- Turns with a plain 30 mm shaft, h6 to h9, at 1,500 rpm, and passes 10 kN of shock load to the balls.
- Datum: the ball plane; plus is toward the locking collar.
- Nine 9.525 mm balls on a 46 mm pitch circle, radial play 0.032 mm; cage bore 41.2 mm.
- A rubber lip on each side, its edge 39.8 mm across and 7.17 mm from the datum when free, wants 0.1 to 0.4 mm of grip.
- The collar slips on from the front and must lock with a part turn. Its recess is 0.8 mm off centre and 4 mm deep, with its floor at +14.8. It is 37.75 mm across at the floor and 36.63 mm at the mouth.
- The shaft has no shoulder or keyway.
- Yearly need: 50,000.

The collar's recess narrows toward its mouth, so the ring ends in a cam that does the same: 36.4 mm at the tip before a 0.4 mm chamfer, narrowing back at 8 degrees, and 0.8 mm off centre. Lined up, it passes the mouth with 0.17 mm to spare all round. Turned some 50 degrees it wedges, at a slope of at most 0.8 in 18.2, which friction holds. The cam is 4.3 mm long, so the collar meets the tip and stays 0.3 mm off the shoulder behind.

Apart from the chamfered tip, the thinnest wall is beside the cam's root, 1.8 mm. Under the ball groove it is 3.2 mm.

Lands of 40.3 mm give the lips 0.25 mm of grip and clear the cage by 0.45 mm. The ring runs from -9 to +14.8, so both lips have land under them.

It is 100Cr6, turned from a forged blank, hardened, and ground on bore, lands and groove. The 30.01 mm bore slides over every shaft in the range.

CAD program (CadQuery, mm):

```python
"""Inner ring."""

from math import radians, tan
import cadquery as cq

BORE = 30.01  # series 206 bore, 30 +0.021/0, for a shaft h6 to h9
BALL_D = 9.525
PITCH_D = 46
RACE_R, RADIAL_PLAY = 4.95, 0.032  # clearance group 3, 0.023 to 0.041, set by the choice of ball grade
OUTER_W = 18
INNER_W = 23.8
LAND_D = 40.3
CAM_D, CAM_L, ECCENTRIC, BACK_TAPER = 36.4, 4.3, 0.8, 8
CHAMFER, BORE_CHAMFER = 0.4, 0.8
CAM_TIP = INNER_W - OUTER_W / 2
INNER_RACE = (PITCH_D - BALL_D) / 2 - RADIAL_PLAY / 4 + RACE_R  # radius of the circle on which the groove's centre lies

root = CAM_D - 2 * CAM_L * tan(radians(BACK_TAPER))
cam_root = cq.Vector(ECCENTRIC, 0, CAM_TIP - CAM_L)

ring = (
    cq.Workplane("XY", origin=(0, 0, -OUTER_W / 2))
    .circle(LAND_D / 2)
    .extrude(INNER_W - CAM_L)
    .edges("%CIRCLE")
    .chamfer(CHAMFER)
    .cut(cq.Workplane(obj=cq.Solid.makeTorus(INNER_RACE, RACE_R)))
)

# Cam, widest at its tip
cam = cq.Workplane(obj=cq.Solid.makeCone(root / 2, CAM_D / 2, CAM_L, pnt=cam_root))
ring = (
    ring.union(cam)
    .edges(cq.selectors.NearestToPointSelector(cam_root.toTuple()))
    .fillet(CHAMFER)
    .faces(">Z")
    .edges()
    .chamfer(CHAMFER)
)

ring = (
    ring.cut(
        cq.Workplane("XY", origin=(0, 0, -OUTER_W / 2))
        .circle(BORE / 2)
        .extrude(INNER_W)
    )
    .faces("<Z or >Z")
    .edges(cq.selectors.RadiusNthSelector(0))
    .chamfer(BORE_CHAMFER)
)

result = ring
```
